A mower's nose bar slides back when it hits something. This bracket guides and stops its right side. Datum: the guide post's axis at rest, level with the chassis bosses' feet; x inboard, y backward, z up, in mm.

- Chassis: M5 threads in bosses at y 27 and 49, x 0.
- Post: 9 across, reaching z −10.6, with a 14 washer below. It moves back 14 and swings 6.5° each way.
- Bar's arm: x 12.5 to 35, back to y 50, underside at z −3.2. It slides on the bracket. Round the post it widens out to x −9, back to y 8. A rib hangs below it at x 31 to 34, back to y 34.
- Spring and rubber cap: 14 across, axis at x 19, z −10.7, rear seat at y 9.5.
- A caster turns about x 59, y 35. It sweeps a radius of 35 below z −12.7, 35.5 below −16.7 and 62 below −20.5.
- Load: 250 N backward, all on this side in a corner knock.
- Outdoors, wet; 4,000 a year.

The load sits 19 mm inboard of the screws: 250 × 19 / 22 gives 216 N sideways on each. That asks for a stiff arm, so I mould it in PA6-GF30, with ribs for stiffness and even walls.

A 16 mm wide tongue, 7 mm thick, holds the post in a slot 9.8 mm wide, whose ends stop it after 14 mm. The 0.8 mm of play lets the bar swing. The slot's mouth is chamfered for the radius at the post's root.

Beside the tongue, a thin deck at z −3.4 carries the bar's arm with 0.2 mm of play. At its front a cradle, backed by four fins, takes the spring and cap. It ends at z −20.1, just above the caster's widest sweep.

Two 9 mm pegs reach up to the chassis bosses, and the screw heads lie in pockets below them. The front pocket is open toward the post; with a closed rib, the washer would touch it at full stroke.

CAD program (build123d, mm):

```python
"""Right bumper bracket, in the mower's coordinates: the brief's datum lies at (-59, -339, 88.7), its axes the same way. The left one is drawn, then mirrored."""

import math
from build123d import *

WALL = 3
DRAFT = 1.5
ROOT = WALL / 4
SIDES = (1, -1)
BUMPER_TOP = 88.5
BUMP_TRAVEL = 14
BUMP_X = 59
BUMP_POST_Y = -339
BUMP_POST_D = 9
BUMP_PLAY = 0.8
BUMP_FLOAT = 0.2
BUMP_SPRING_X, BUMP_SPRING_Y, BUMP_SPRING_Z, BUMP_SPRING_D = 40, (-362, -329.5), 78, 14
BRACKET_W, BRACKET_END, BRACKET_FOOT, BRACKET_RIBS_Z, TONGUE_Z, BRACKET_SCREW_Y = 16, -280.5, 82, 74, 78.3, (-290, -312)
BARREL_Y, BARREL_D, BARREL_FINS, BARREL_PITCH = -321, 17, 4, 4.2


def slope(degrees):
    return math.tan(math.radians(degrees))


def mirrored(half):
    """A closed outline from its left half."""
    return [*half, *((-p[0], *p[1:]) for p in reversed(half) if p[0])]


def rect(x0, x1, y0, y1):
    return [(x0, y0), (x1, y0), (x1, y1), (x0, y1)]


def outline(points, r=0, inset=0):
    """A closed wire through (x, y) or (x, y, corner radius), drawn in by inset."""
    corners = [Vector(p[0], p[1]) for p in points]
    turn = math.copysign(1, sum(a.cross(b).Z for a, b in zip(corners, corners[1:] + corners[:1])))
    ends = []
    for k, corner in enumerate(corners):
        a, b = (corner - corners[k - 1]).normalized(), (corners[(k + 1) % len(corners)] - corner).normalized()
        corner = corner + Vector(-a.Y - b.Y, a.X + b.X) * (turn * inset / (1 + a.dot(b)))
        radius = points[k][2] if len(points[k]) > 2 else r
        radius = radius and max(radius - inset * turn * math.copysign(1, a.cross(b).Z), 0.3)
        half = math.acos(a.dot(b)) / 2
        reach, sag = radius * math.tan(half), radius / math.cos(half) - radius
        ends.append((corner - a * reach, corner + (b - a).normalized() * sag, corner + b * reach) if radius else (corner, corner))
    edges = []
    for this, following in zip(ends, ends[1:] + ends[:1]):
        edges += [Edge.make_three_point_arc(*this)] if len(this) == 3 else []
        edges.append(Edge.make_line(this[-1], following[0]))
    return Wire(edges)


def pad(points, root, tip, r=0, draft=DRAFT, inset=0, on=Plane.XY):
    """An outline drawn from the height root to the height tip, narrowing by its draft."""
    foot = on.offset(root) * outline(points, r, inset)
    if not draft:
        return Solid.extrude(Face(foot), on.z_dir * (tip - root))
    return Solid.make_loft([foot, on.offset(tip) * outline(points, r, inset + abs(tip - root) * slope(draft))], ruled=True)


def peg(d, root, tip, at=(0, 0), draft=1, on=Plane.XY):
    """A boss, pin or hole of diameter d at the height root, narrowing to the height tip."""
    base = Plane(on.from_local_coords((*at[:2], root)), on.x_dir, on.z_dir * math.copysign(1, tip - root))
    length = abs(tip - root)
    return Solid.make_cone(d / 2, d / 2 - length * slope(draft), length, base) if draft else Solid.make_cylinder(d / 2, length, base)


def across(points, x0=-260, x1=260, r=0, inset=0):
    """A side outline (y, z) drawn straight across the mower."""
    return pad(points, x0, x1, r, 0, inset, Plane.YZ)


def cut(*tools):
    add(list(tools), mode=Mode.SUBTRACT)


FRONT = Plane.XZ  # its heights run toward the nose
BRACKET_TOP = BUMPER_TOP - WALL - BUMP_FLOAT


def about(points, at):
    return [(p[0] + at[0], p[1] + at[1], *p[2:]) for p in points]


def trough(middle, half, z):
    """A U that opens upward at the bracket's top, with a round floor about the height z."""
    return [(middle - half - 0.2, BRACKET_TOP), (middle - half, z - half, half - 0.1), (middle + half, z - half, half - 0.1), (middle + half + 0.2, BRACKET_TOP)]


def spring_cradle(wall=0):
    """Its open end leans 4 degrees, where the mould's halves shut on each other"""
    mouth, back, deep = BUMP_SPRING_Y[1] - 7, BUMP_SPRING_Y[1] + wall + 0.1, BRACKET_TOP - 60
    side = across([(mouth, BRACKET_TOP), (mouth + deep * slope(4), 60), (back - deep * slope(0.6), 60), (back, BRACKET_TOP)], 0, 80)
    return pad(trough(BUMP_SPRING_X, BUMP_SPRING_D / 2 + 0.2 + wall, BUMP_SPRING_Z), 300, 350, draft=0, on=FRONT) & side


def bracket_slot():
    """Its mouth is chamfered for the radius on the post"""
    half, front, rear = (BUMP_POST_D + BUMP_PLAY) / 2, BUMP_POST_Y - BUMP_POST_D / 2, BUMP_POST_Y + BUMP_TRAVEL + BUMP_POST_D / 2
    slot = about(mirrored([(half, front, half - 0.1), (half, rear, 1)]), (BUMP_X, 0))
    return pad(slot, BRACKET_TOP, TONGUE_Z, draft=0.6) + pad(slot, BRACKET_TOP, BRACKET_TOP - 1, draft=45, inset=-ROOT)


def make_bumper_bracket_left():
    """A ribbed arm. The slot in its tongue guides and stops the bumper's post; its finned barrel backs the spring and the soft cap."""
    x0, x1, (rear, front) = BUMP_X - BRACKET_W / 2, BUMP_X + BRACKET_W / 2, BRACKET_SCREW_Y
    fins, nose = [x0 - 3.2 - k * BARREL_PITCH for k in range(BARREL_FINS)], BUMP_POST_Y - BUMP_POST_D / 2 - WALL
    barrel = across(trough(BARREL_Y, BARREL_D / 2, BUMP_SPRING_Z - 0.5), 0, x1)
    with BuildPart() as bracket:
        add(pad([(x0, nose, 7.9), (x1, nose, 7.9), (x1, BRACKET_END, 3), (x0, BRACKET_END, 3)], BRACKET_TOP, TONGUE_Z, draft=0.6))
        add(pad(rect(x0 + 0.2, x1 - 0.2, front - 6, BRACKET_END - 0.2), TONGUE_Z, BRACKET_RIBS_Z, 2, 0.6))
        # the deck that the bumper's arm slides on, with a stay under it
        add(pad(rect(fins[-1] - 2.7, x0 + 2, BUMP_SPRING_Y[1] + 1, BRACKET_END - 0.2), BRACKET_TOP, BRACKET_FOOT, 1.5, 0.6))
        add(pad([(fins[-1] - 1, rear + 6), (fins[-1] + 1, rear + 7.5), (x0 + 2, rear - 11), (x0 + 2, rear - 15)], BRACKET_FOOT + 1, TONGUE_Z, 0, 0.6))
        add([pad(rect(x - 1.2, x + 1.2, nose, front), BRACKET_TOP, 60, 0, 0.6) & barrel for x in fins])
        add([pad(rect(fins[-1], fins[0], BARREL_Y - 1.3, BARREL_Y + 1.3), BRACKET_TOP - 1, BUMP_SPRING_Z - 6.5, 0, 0.6), spring_cradle(2.2)])
        add([peg(BUMP_POST_D, BRACKET_TOP, BUMPER_TOP + BUMP_FLOAT, (BUMP_X, y), 0.6) for y in BRACKET_SCREW_Y])
        # pockets between the ribs; the two screws lie in the large ones, of which the front one opens toward the post's washer
        middle, web, half = (rear + front) / 2, 1, 5.5
        pockets = [*(about(rect(-half, half, -half, half), (BUMP_X, y)) for y in BRACKET_SCREW_Y), *(about(rect(side * web, side * half, -3.5, 3.5), (BUMP_X, middle)) for side in SIDES)]
        cut(*(pad(pocket, BRACKET_RIBS_Z, BRACKET_FOOT, 1, 0.6) for pocket in pockets), spring_cradle(), bracket_slot())
        cut(pad(rect(BUMP_X - half, BUMP_X + half, BUMP_POST_Y, front), BRACKET_RIBS_Z, TONGUE_Z, 0, 0.6))
        cut(*(peg(5.5, BRACKET_FOOT - 1, BUMPER_TOP + 1, (BUMP_X, y), 0.6) for y in BRACKET_SCREW_Y))
    return bracket.part


result = mirror(make_bumper_bracket_left(), Plane.YZ)
```
